- The fixed core of a brushless outrunner that drives a quadcopter's propeller.
- Heights are from the arm's top face, on the motor's axis.
- Arm: 5 mm thick. Four M3 × 8 screws come up through it on a 19 mm circle, round a 7.25 mm hole on the motor's axis.
- Stator: bore 14 mm, 6.5 mm high, underside at 5 mm. Its windings hang down to 3.5 mm. Three leads of 2.3 mm leave along the arm, midway between two screws.
- Bearings: two of 6 × 12 × 4 mm, at 2.6 to 6.6 and 9 to 13 mm. Below the lower one, an 8 mm washer and a 5.7 mm screw head turn with the shaft; the head reaches 0.35 mm below the arm's top face.
- A ring with a 30.4 mm bore turns round it, from 4 mm up.
- Load: 25 N upward, 0.3 N m, 21,500 rpm, knocks in crashes.
- Output: 80,000 pieces a year.

Bearings and stator must share one axis, so this is a turned part, in 7075-T6 for strength in thin walls. The feet are milled afterwards.

The tube is 13.96 mm outside, which leaves 0.04 mm for the stator's adhesive. Torque asks little of the bond: 0.3 N m at 7 mm radius is 43 N on 286 mm². A 15.4 mm collar sets the stator's height at 5 mm.

Each bearing is pressed in from its own end, into an 11.988 mm seat with a 0.3 mm lead-in. Between them stands a shoulder, 2.4 mm high with a 10.6 mm bore, which takes thrust either way. The lower seat runs on down to the arm and makes room for the washer and most of the screw head, whose last 0.35 mm turns in the arm's hole.

The four feet are 3 mm thick, so an M3 × 8 screw fills its thread and ends flush, 0.5 mm below the windings. They are separate lobes of 6.4 mm, and the leads pass out between two of them.

The part in CadQuery (millimetres):

```python
"""Motor base."""

import math
import cadquery as cq

M3 = 3
MOTOR_PCD = 19  # motor foot: four M3 on a 19 mm circle
BASE_D, FOOT_T, FOOT_D, FOOT_BLEND = 17, 3, 6.4, 1.6
TUBE_D, TUBE_Z, COLLAR_D, BASE_BORE = 14, 13, 15.4, 10.6
BEARING_D = 12
BEARING_W = 4
BEARING_SEAT_D = BEARING_D - 0.012  # seat N7
LEAD_IN = 0.3
BEARINGS_Z = (2.6, TUBE_Z - BEARING_W)
STATOR_Z = 5
STATOR_PLAY = 0.04


def turned(profile):
    """Half a section, as (radius, z), ready to be revolved about Z."""
    return cq.Workplane("XZ").polyline(profile).close()


MOTOR_HOLES = [(MOTOR_PCD / 2 * math.cos(math.radians(a)), MOTOR_PCD / 2 * math.sin(math.radians(a))) for a in range(45, 360, 90)]


def base_profile():
    """The outside of the motor base above its feet."""
    return [(COLLAR_D / 2, FOOT_T), (COLLAR_D / 2, STATOR_Z), ((TUBE_D - STATOR_PLAY) / 2, STATOR_Z),
            ((TUBE_D - STATOR_PLAY) / 2, TUBE_Z - LEAD_IN), ((TUBE_D - STATOR_PLAY) / 2 - LEAD_IN, TUBE_Z)]


def in_foot_corner(edge):
    """Whether an upright edge lies where a foot meets the round base."""
    c = edge.Center()
    return abs(math.hypot(c.x, c.y) - BASE_D / 2) < 0.01 and abs(c.y) > 0.01


feet = (
    cq.Workplane("XY")
    .circle(BASE_D / 2)
    .extrude(FOOT_T)
    .union(cq.Workplane("XY").pushPoints(MOTOR_HOLES).circle(FOOT_D / 2).extrude(FOOT_T))
    .edges("|Z")
    .filter(in_foot_corner)
    .fillet(FOOT_BLEND)
)

tube = turned([(0, FOOT_T), *base_profile(), (0, TUBE_Z)]).revolve(360, (0, 0, 0), (0, 1, 0))

base = (
    feet.union(tube)
    .faces(">Z").workplane(origin=(0, 0, 0))
    .hole(BASE_BORE)
    .faces(">Z").workplane(origin=(0, 0, 0))
    .cskHole(BEARING_SEAT_D, BEARING_SEAT_D + 2 * LEAD_IN, 90, BEARING_W)
    .faces("<Z").workplane(origin=(0, 0, 0))
    .cskHole(BEARING_SEAT_D, BEARING_SEAT_D + 2 * LEAD_IN, 90, BEARINGS_Z[0] + BEARING_W)
    .faces("<Z").workplane(origin=(0, 0, 0))
    .pushPoints(MOTOR_HOLES)
    .hole(M3, FOOT_T)
)

result = base
```
